Four of these carry a robot's control cabinet above its wheeled base, leaving a gap for sensors to look through.

- Distance between the base plate's top and the cabinet floor's underside: 206 mm.
- Both plates, 8 mm below and 6 mm above, have a Ø11 hole on the post's axis. Their far sides can be reached with a key.
- The posts stand 260 x 360 mm apart. Together they carry 2.3 kN, 265 N m of tilting, and 230 N sideways in braking.
- An axle's side plate passes 19 mm from the post's axis.
- The cabinet must stand level and not sway. Dry, indoors.
- 160 a year.

Strength is no issue here. The worst post carries 2,300 / 4 + 265 / (2 x 0.26) = about 1.1 kN, or 2.6 MPa at the threaded ends of a Ø25 bar. What counts is a broad, square seat at each end.

Ø25 leaves a seat from Ø11 to Ø23 inside the 1 mm chamfers, and 7.5 mm of metal round an M10 thread. A Ø16 bar would leave 3 mm. The bar also stays 6.5 mm clear of the axle's side plate.

Free-cutting 11SMnPb30 comes as bright bar, so only the ends are worked: faced to 206 mm, chamfered and tapped. The length between faces is what keeps the cabinet level. Each thread is 22 mm deep, with the tap drill 3 mm deeper. Both ends are alike, so a post cannot go in upside down.

The part in FreeCAD (millimetres):

```python
"""Post."""

import FreeCAD as App
import Part
from FreeCAD import Vector

PITCH = {2: 0.4, 2.5: 0.45, 3: 0.5, 4: 0.7, 5: 0.8, 6: 1, 8: 1.25, 10: 1.5}  # metric coarse


def top_at(z):
    return App.Placement(Vector(0, 0, z), App.Rotation())


def under(z):
    """A face that looks down; its y runs against the piece's."""
    return App.Placement(Vector(0, 0, z), App.Rotation(Vector(1, 0, 0), 180))


CHASSIS_Z = 33
CHASSIS_T = 8
CHASSIS_TOP = CHASSIS_Z + CHASSIS_T
POST_D = 25
FLOOR_Z = 247
# face, d, depth; the face looks out of the metal
POST_HOLES = [(face, 10, 22) for face in (under(0), top_at(FLOOR_Z - CHASSIS_TOP))]


def drill(piece, face, d, depth):
    hole = Part.makeCylinder(d / 2, depth, Vector(0, 0, -depth))
    return piece.cut(hole.transformed(face.toMatrix()))


def tap(piece, face, d, depth):
    """Threads stand at their major diameter; a blind hole's tap drill goes two pitches deeper."""
    piece = drill(piece, face, d, depth)
    return drill(piece, face, d - PITCH[d], depth + 2 * PITCH[d])


r, length = POST_D / 2, FLOOR_Z - CHASSIS_TOP
post = Part.makeCylinder(r, length)
post = post.makeChamfer(1, [e for e in post.Edges if isinstance(e.Curve, Part.Circle)])
for face, d, depth in POST_HOLES:
    post = tap(post, face, d, depth)

result = post
Part.show(result)
```
